- Joins one end of a robot's upper arm tube to a joint housing.
- Datum: tube axis and the housing's face.
- Housing: recess 90 mm across and 3.5 mm deep. Twelve M4 threads on a 102 mm circle, at −7.5° and every 30°; a 3 mm dowel at 7.5° on the same circle stands 3.5 mm out. The screws are M4 × 16 and need 8 mm of thread.
- Tube: 90 mm outside, starting 8 mm from the face; inside it is 81 mm for the first 24.5 mm. Six M4 screws come in radially, 16 mm from the face, at 30° and every 60°.
- A soft cover grips the rim, which must be 112 mm across.
- Cables with plugs pass through the middle.
- Load: 200 N m bending or twisting, reversing.
- 3,000 a year.

Bending and twist both pass from a round tube to a ring of screws, so the part is a flange with a long sleeve. The sleeve fills the tube's seat for 24 mm and is 80.9 mm across, which leaves 0.05 mm all round for adhesive. In twist the bond sees 200,000 / (6,100 × 40.5) = 0.8 MPa. The radial screws set the angle, hold the lap while it cures and back up the bond.

The sleeve's wall is 6.45 mm, mostly to give those M4 screws thread; bending alone stresses it to about 8 MPa. That leaves a 68 mm bore for the cables.

The flange is 8 mm thick, so an M4 × 16 keeps 8 mm for the housing. Its heads clear the tube by 2.5 mm. I turn it from thick 6061 tube, which saves boring out a solid bar, then drill it.

The part in build123d (millimetres):

```python
"""Arm flange."""

from math import cos, radians, sin
from types import SimpleNamespace as Sizes
from build123d import *

PITCH = {2: 0.4, 2.5: 0.45, 3: 0.5, 4: 0.7, 5: 0.8, 6: 1, 8: 1.25, 12: 1, 16: 1.5}
TAP_DRILL = {2: 1.6, 2.5: 2.05, 3: 2.5, 4: 3.3, 5: 4.2, 6: 5, 8: 6.8, 12: 11, 16: 14.5}
LEAD_IN = 0.4
FLANGE_PLAY = 0.08
BOND_LINE = 0.1
DOWEL = 3
DOWEL_SOCKET = 4
PILOT_HEIGHT = 3
LARGE = Sizes(
    name="Large", d=117, length=140, branch_z=74, branch=64, blend=5, rim_z=134.5, skirt_marks=(0, 180), branch_marks=(90, 180),
    ring_bore=94, cap_wall=1.8, cap_circle=106, cap_screw=2.5, cap_screw_length=10, boss=7.2,
    skirt=111, room=108.6, ledge_top=63, branch_bore=86, ledge_hole=4.8, seat_d=16,
    screw=4, screws=12, circle=102, pilot=90, screw_length=35, thread_depth=10.5, ledge_screw_length=18,
    flange=6, flange_hole=4.4, hub_d=52, hub_top=15, tube_d=22, neck=20, tube_bore=18, press=0.05, keeper=3, keeper_length=14,
    gap_seal=(110, 114, 4), inner_seal=(40, 47, 4), cam_hub_bore=36, hat_ring=(90, 1.5), spline_ring=(66, 1.5),
    gear_d=110, hat_bore=86, hat_top=9, race_d=88, race_bore=68, race_top=27, roller=4,  # size 25 hat gear
    cup_d=63, spline_d=85, spline_fit=0.025, spline_z=28, spline_top=38, gear_circle=77, gear_screws=16, gear_screw_length=25,
    cam_web=5, cam_screw=3, cam_screw_length=10, shaft_z=36, shaft_bore=23,
    seal=(35, 42, 4), front=(35, 47, 7), rear=(30, 42, 7), washer=0.6, washer_free=2, fits=(0.007, 0.007),  # bearings 6807 and 6806, clearance C3, on k5
    plate_top=50, lug_z=44, lug_top=52, case_flange_top=56, star=94, lug=9, lug_circle=100, lug_root=4.2,
    case_d=92, case_pilot=90, case_floor=80, case_top=90, case_screw_length=10, lead_hole=7, lead_circle=74,
    stator_d=85, stator_bore=54, stack_z=55, stack=20, end_turn=4, yoke=4, slots=18, poles=16, rotor_bore=38, magnet=3,
    brake_d=66, brake_top=106, brake_bore=36, brake_circle=58, brake_screw=3, brake_screw_length=25, lining=2,
    drive_d=29, flats=27, drive_top=98, tail_d=26, track_d=44, inner_track_d=30, reader_d=52, reader_z=110, reader_top=113,
    post_circle=82, board_d=102, grommet=(4, 12, 15), clip=(4, 7, 9), plug_way=(19, 46.5, 16), pad=(30, 14, -6, 31.4),
)
COLLAR_D = 119
COLLAR_WALL = 3.5
TUBE_SEAT = 81
TUBE_FLANGE = 8
LAP = 24
SPIGOT_BORE = 68
LAP_SCREW_Z = 8
ARM_LAP_ANGLES = range(30, 360, 60)


def polar(r, angle):
    return r * cos(radians(angle)), r * sin(radians(angle))


def ring_of(circle, count, start=0):
    return [polar(circle / 2, start + 360 * k / count) for k in range(count)]


def up(z):
    return Pos(0, 0, z)


def down(z):
    return Pos(0, 0, z) * Rot(180, 0, 0)


def flipped(spots):
    return [(x, -y) for x, y in spots]


def corners(outline):
    """(radius, z) of an outline given as (diameter, z) or (diameter, z, chamfer)."""
    plain, points = [Vector(p[0] / 2, p[1]) for p in outline], []
    for k, (p, here) in enumerate(zip(outline, plain)):
        sides = (plain[k - 1], plain[(k + 1) % len(plain)])
        points += [here + (side - here).normalized() * p[2] for side in sides] if len(p) > 2 else [here]
    return [(p.X, p.Y) for p in points]


def half_section(outline):
    with BuildSketch(Plane.XZ) as section:
        Polygon(*corners(outline), align=None)
    return section.sketch


def rod(d, z0, z1, mode=Mode.ADD):
    with Locations((0, 0, (z0 + z1) / 2)):
        Cylinder(d / 2, abs(z1 - z0), mode=mode)


def holes(face, spots, d, depth, through=True, bore=None, sink=0, ream=False):
    """Holes that go into a face against its z. bore: a counterbore's diameter and depth; sink: a countersink's diameter."""
    return Sizes(face=face, spots=spots, d=d, depth=depth, through=through, bore=bore, sink=sink or ream * (d + 0.6), ream=ream, thread=0)


def tapped(face, spots, size, depth, through=False, run_out=3):
    drilled = depth if through else depth + run_out * PITCH[size]
    return Sizes(face=face, spots=spots, d=TAP_DRILL[size], depth=drilled, through=through, bore=None, sink=0, ream=False, thread=size, thread_depth=depth)


def radial(frame, angle, r, z):
    return frame * Rot(0, 0, angle) * Pos(r, 0, z) * Rot(0, 90, 0)


def drill(*patterns):
    for p in patterns:
        mouth = (p.thread, p.thread_depth) if p.thread else p.bore
        with Locations(p.face), Locations(*p.spots):
            if mouth:
                rod(mouth[0], -mouth[1], 0, Mode.SUBTRACT)
            if not (p.thread and p.through):
                rod(p.d, -p.depth, 0, Mode.SUBTRACT)
            if p.sink:
                Cone(p.d / 2 - LEAD_IN, p.sink / 2, (p.sink - p.d) / 2 + LEAD_IN, align=(Align.CENTER, Align.CENTER, Align.MAX), mode=Mode.SUBTRACT)


def turned(outline, *patterns):
    with BuildPart() as piece:
        revolve(half_section(outline), Axis.Z)
        drill(*patterns)
    return piece.part


def output_spots(j):
    return ring_of(j.circle, j.screws, -90 / j.screws)


def dowel_spot(j):
    return [polar(j.circle / 2, 90 / j.screws)]


def arm_flange_outline():
    pilot, rim, lap, top = LARGE.pilot - FLANGE_PLAY, COLLAR_D - 2 * COLLAR_WALL, TUBE_SEAT - BOND_LINE, TUBE_FLANGE + LAP
    return [(SPIGOT_BORE, -PILOT_HEIGHT, 1), (pilot, -PILOT_HEIGHT, LEAD_IN), (pilot, 0), (rim, 0, LEAD_IN), (rim, TUBE_FLANGE, 0.8), (lap, TUBE_FLANGE), (lap, top, 1), (SPIGOT_BORE, top, 1)]


def arm_flange_holes():
    return [holes(down(0), flipped(output_spots(LARGE)), LARGE.flange_hole, TUBE_FLANGE), holes(down(0), flipped(dowel_spot(LARGE)), DOWEL + 0.2, DOWEL_SOCKET, through=False)]


def arm_flange_threads():
    return [tapped(radial(up(TUBE_FLANGE), a, TUBE_SEAT / 2, LAP_SCREW_Z), [(0, 0)], LARGE.screw, (TUBE_SEAT - SPIGOT_BORE) / 2 + 0.5, True) for a in ARM_LAP_ANGLES]


result = turned(arm_flange_outline(), *arm_flange_holes(), *arm_flange_threads())
```
